The wiring of a microscope stage lies in a bay and a raceway milled into the underside of its base. This part closes both. Millimetres, x right and y back from the optical axis, seen from above.

- It lies in a recess 3.2 deep. Recess corners: (155.5, −142.5), (212.5, −142.5), (212.5, 74), (235.5, 74), (235.5, 143), (143.5, 143), (143.5, 65.5), (155.5, 65.5). Inside corners are milled at radius 4, and the two corners that jut into the recess, (212.5, 74) and (155.5, 65.5), are rounded at 3; the side at y = 143 is open.
- M3 threads in the base at (207, −136), (162, −105), (207, −20), (162, 20), (207, 66), (149.5, 137).
- Nothing may stand more than 0.1 below the base.
- Spilled liquid can come down the wire passages at (176, −125) and (176, 86) and must not collect.
- It also keeps a cable sleeve from dropping out at x = 231 to 235, y = 90.
- 200 a year; removed only for service.

A flat sheet does all of this. I laser cut it from 5052-H32 aluminium, 1.52 mm thick, and anodise it black.

The thickness follows from the recess. With the sheet against the recess floor, 1.68 mm remains below it, and an M3 button head is 1.65 mm high. The heads therefore stay inside the base without countersinks, for which this sheet is too thin.

The outline follows the recess with 0.5 mm of play and ends flush at the open rear side. Corners are rounded at 3.5 mm to pass the milled ones. The right edge at x = 235 reaches under the cable sleeve and holds it up.

Six screw holes and two drains are all 3.6 mm, one size for the laser and wider than the sheet is thick. The drains sit directly under the two wire passages, so liquid that gets in can run out there.

The part in build123d (millimetres):

```python
"""Cover."""

from build123d import *

R_SMALL = 3.5
BAY_REAR = 143
COVER_T = 1.52
COVER_OUTLINE = [(156, -142), (212, -142), (212, 74.5), (235, 74.5), (235, BAY_REAR), (144, BAY_REAR), (144, 66), (156, 66)]
COVER_SCREWS = [(207, -136), (162, -105), (207, -20), (162, 20), (207, 66), (149.5, 137)]
DRAINS = [(176, -125), (176, 86)]

with BuildPart() as cover:
    with BuildSketch() as outline:
        Polygon(*COVER_OUTLINE, align=None)
        fillet(outline.vertices(), R_SMALL)
        with Locations(*COVER_SCREWS, *DRAINS):
            Circle(1.8, mode=Mode.SUBTRACT)
    extrude(amount=COVER_T)

result = cover.part
```
